- Stops water leaking past a round tower where it passes up through a plastic floor in a pool robot. Suction above the floor reaches 6.5 kPa, and any leak bypasses the filter.
- Datum: the tower's axis, at the floor's underside.
- Tower: radius 26.4 here, tapering by 0.6 degrees to about 25.8 at its top. Two ribs, 4 mm wide at their top and slightly wider here, stand on its left and right, out to about 28.6.
- Hole in the floor: radius 27.1, with side notches 6.2 wide that reach out to 29.3.
- The flat underside ends 32 mm behind the axis, at a cable way, and about 41 mm ahead of it, at a wall.
- Room under the floor: 2.2 mm at a screw head, which stands 21.6 mm to the right of the axis and 23.5 mm behind it.
- The floor is lowered over the tower in assembly.
- Chlorinated water, up to 4 m deep. 30,000 a year.

The gap to close is 0.7 mm wide all round the tower, and the suction is above it. A flat rubber sheet stuck under the floor is therefore pressed on by the very pressure it seals against.

The opening follows the tower and its ribs, 0.3 mm smaller than they are at this height, and 0.2 mm at the ribs' outer ends. At radius 26.1 it still slips over the tower's top and grips only lower down, where the taper has widened.

EPDM stands pool water. At 2 mm the sheet spans the narrow gap easily yet bends to follow the tower. It leaves 0.2 mm over the screw head. The glue and a sheet at the thick end of its tolerance can use that up; the head then only presses the soft rubber on the floor. A thicker grade would be squeezed there. It is die cut from self-adhesive sheet, which needs only a simple steel-rule die and no mould. The outline is 70 x 64.5 mm with large corner radii. It leaves more than 4 mm of glued land behind the hole and stops 0.5 mm short of the cable way.

The part in build123d (millimetres):

```python
"""Tower collar.

x runs to the right and y ahead from the tower's axis. z = 0 is the sheet's lower face; the floor's underside lies at z = 2.
"""

import math
from build123d import *

DRAFT = 0.6
TOWER_D = 52
SKIRT_Z = 141
LUG_D = 4
LUG_X = 28.3
NECK_Z = 102.5
COLLAR_T, COLLAR_GRIP = 2, 0.3  # rubber sheet stuck under the floor; the suction presses it on
TOWER_COLLAR = (-35, 35, -31.5, 33, 29)


def tan(degrees):
    return math.tan(math.radians(degrees))


def polar(r, degrees, centre=(0, 0)):
    return centre[0] + r * math.cos(math.radians(degrees)), centre[1] + r * math.sin(math.radians(degrees))


def rect(x0, x1, y0, y1, r=0):
    return [(x0, y0, r), (x1, y0, r), (x1, y1, r), (x0, y1, r)]


def both_halves(right):
    """A symmetric outline from its right half."""
    return [*right, *((-p[0], *p[1:]) for p in reversed(right) if p[0])]


def sketch(corners, plane=Plane.XY):
    """A face through corners (u, v) or (u, v, radius)."""
    points, turns = [Vector(*c[:2]) for c in corners], []
    for k, c in enumerate(corners):
        p, r = points[k], c[2] if len(c) > 2 else 0
        a, b = (points[k - 1] - p).normalized(), (points[(k + 1) % len(points)] - p).normalized()
        half = math.acos(max(a.dot(b), -1)) / 2
        turns.append((p + a * (r / math.tan(half)), p + (a + b).normalized() * (r / math.sin(half) - r), p + b * (r / math.tan(half))) if r else (p,))
    edges = []
    for turn, following in zip(turns, turns[1:] + turns[:1]):
        edges += [Edge.make_three_point_arc(*turn)] if len(turn) > 1 else []
        edges.append(Edge.make_line(turn[-1], following[0]))
    return plane * Face(Wire(edges))


def tower_opening():
    """Round the tower and its two ribs."""
    grown = (SKIRT_Z - NECK_Z) * tan(DRAFT) - COLLAR_GRIP
    r, rib, half = TOWER_D / 2 + grown, LUG_X + grown, LUG_D / 2 + grown
    start = math.degrees(math.asin(half / r))
    quarter = [(rib, half), polar(r, start), (*polar(r / math.cos(math.radians(45 - start / 2)), 45 + start / 2), r - 0.2)]
    return both_halves([*((x, -y, *more) for x, y, *more in reversed(quarter)), *quarter])


outline = TOWER_COLLAR
opening = tower_opening()

with BuildPart() as sheet:
    with BuildSketch():
        add(sketch(rect(*outline)))
        add(sketch(opening), mode=Mode.SUBTRACT)
    extrude(amount=COLLAR_T)

result = sheet.part
```
